When a patrol robot runs onto a stone or kerb, this part meets it first and keeps it off the front suspension's frame.

Datum: level with the undersides of two frame tubes, on the robot's centre line at the axle.
- Tubes: 25.4 mm wide, 35 mm to each side, with M6 threads 35 mm ahead and 35 mm behind.
- A bracket in front, its face 58° to the ground and leaning forward as it rises. M6 nuts at 145 mm ahead and 30 up on the centre line, and at 159 ahead and 52 up, 50 mm to each side.
- A stay 80 mm wide, whose tip ends 167 ahead and 175 up, to back the top.
- A folded steel shield, welded onto the outer face of the top: its ridge meets the plate 176 ahead and 169 up on the centre line, and its two wings sweep back 23°.
- The tubes are 142 mm above the ground; use as little of that as possible.

Load: 900 N on a stone midway between the tubes, and scraping. 150 a year.

Scraping on stone rules out aluminium and plastic, so it is mild steel sheet, cut by laser and folded. Powder coat slows the rust until it is scratched.

Between the tubes 44.6 mm is unsupported. In the middle, 900 N gives 10 Nm; on a strip about 60 mm wide, 2.28 mm sheet has 52 mm³, so 193 MPa against a yield of 235. The plate takes 2.3 mm of ground clearance, and the button heads of the four screws under it 3.3 mm more: 5.6 mm in all. Stone scrapes these heads first, so the screws must be renewed before their sockets are worn. Its edges reach 27 mm past the tubes and would bend under the same stone.

Three folds make four facets: flat under the tubes, up along the bracket, steeper to the front, then back over the stay's tip. An obstacle thus meets a slope before the flat underside. It widens from 150 mm below to just over 200 mm at the top, whose edge is cut to a V behind the shield's wings. Seven M6 screws hold it, so a bent one is quickly changed, shield and all, as long as the sockets are whole.

The model, in OpenSCAD:

```openscad
// Skid plate. The origin is on the ground under the axle, 142 below the brief's datum; the front points to -y.

$fn = 96;
eps = 0.01;

SIDES = [1, -1];  // left, right
SHEET = 2.28;
BEND_R = 3;   // inside radius
CLEAR = 6.6;  // M6 clearance holes

TUBE = 25.4;
HALF = TUBE / 2;
KEEL_X = 35;
KEEL_Z = 142 + HALF;
SKID_BOLT_Y = [-35, 35];
SKID_Z = KEEL_Z - HALF - SHEET;
SKID = [[55, SKID_Z], [-128, SKID_Z], [-171, 209], [-187, 300], [-131, 356]];  // outer face, [y, z]
SKID_HALF = [[75, 130], [75, 150], [81, 209], [94, 300], [102, 356]];  // half width, z
SKID_SCREWS = [[0, 36], [50, 62], [-50, 62]];

function reversed(list) = [for (i = [len(list) - 1:-1:0]) list[i]];

// A left half outline [x, y], closed by its mirror image.
function both(points) = concat(points, [for (p = reversed(points)) [-p[0], p[1]]]);

function way(a, b) = (b - a) / norm(b - a);
function left(v) = [-v[1], v[0]];

// The bend at corner b of a line that turns left, at depth d in the sheet.
function bend(a, b, c, d, steps = 16) =
    let (
        u = way(a, b),
        v = way(b, c),
        r = BEND_R + SHEET,
        centre = b + left(u + v) * r / (1 + u * v),
        from = atan2(u[1], u[0]) - 90,
        to = atan2(v[1], v[0]) - 90
    )
    [for (i = [0:steps])
        let (angle = from + (to - from) * i / steps)
        centre + (r - d) * [cos(angle), sin(angle)]];

// The line with its bends, at depth d in the sheet.
function beside(line, d) =
    let (n = len(line) - 1)
    concat(
        [line[0] + d * left(way(line[0], line[1]))],
        [for (k = [1:n - 1]) each bend(line[k - 1], line[k], line[k + 1], d)],
        [line[n] + d * left(way(line[n - 1], line[n]))]
    );

// The section of a bent sheet: line is one face, and the metal lies on its left.
module folded(line, t) {
    polygon(concat(beside(line, 0), reversed(beside(line, t))));
}

// The outer face of the skid plate's k-th facet, with its origin at the lower edge and y up the facet.
module skid_face(k) {
    a = SKID[k];
    b = SKID[k + 1];
    translate([0, a[0], a[1]])
        rotate([atan2(b[1] - a[1], b[0] - a[0]), 0, 0])
            children();
}

difference() {
    intersection() {
        rotate([90, 0, 90])
            linear_extrude(220, center = true)
                folded(reversed(SKID), SHEET);
        rotate([90, 0, 0])
            linear_extrude(400, center = true)
                polygon(both(SKID_HALF));
    }

    // notch in the top facet
    skid_face(3)
        linear_extrude(10, center = true)
            polygon([[0, 30], [104, 90], [-104, 90]]);

    // screws in the front facet
    skid_face(1)
        for (p = SKID_SCREWS)
            translate([p[0], p[1], -SHEET - eps])
                cylinder(d = CLEAR, h = SHEET + 2 * eps);

    // bolts to the keel
    for (s = SIDES, y = SKID_BOLT_Y)
        translate([s * KEEL_X, y, SKID_Z - eps])
            cylinder(d = CLEAR, h = SHEET + 2 * eps);
}
```
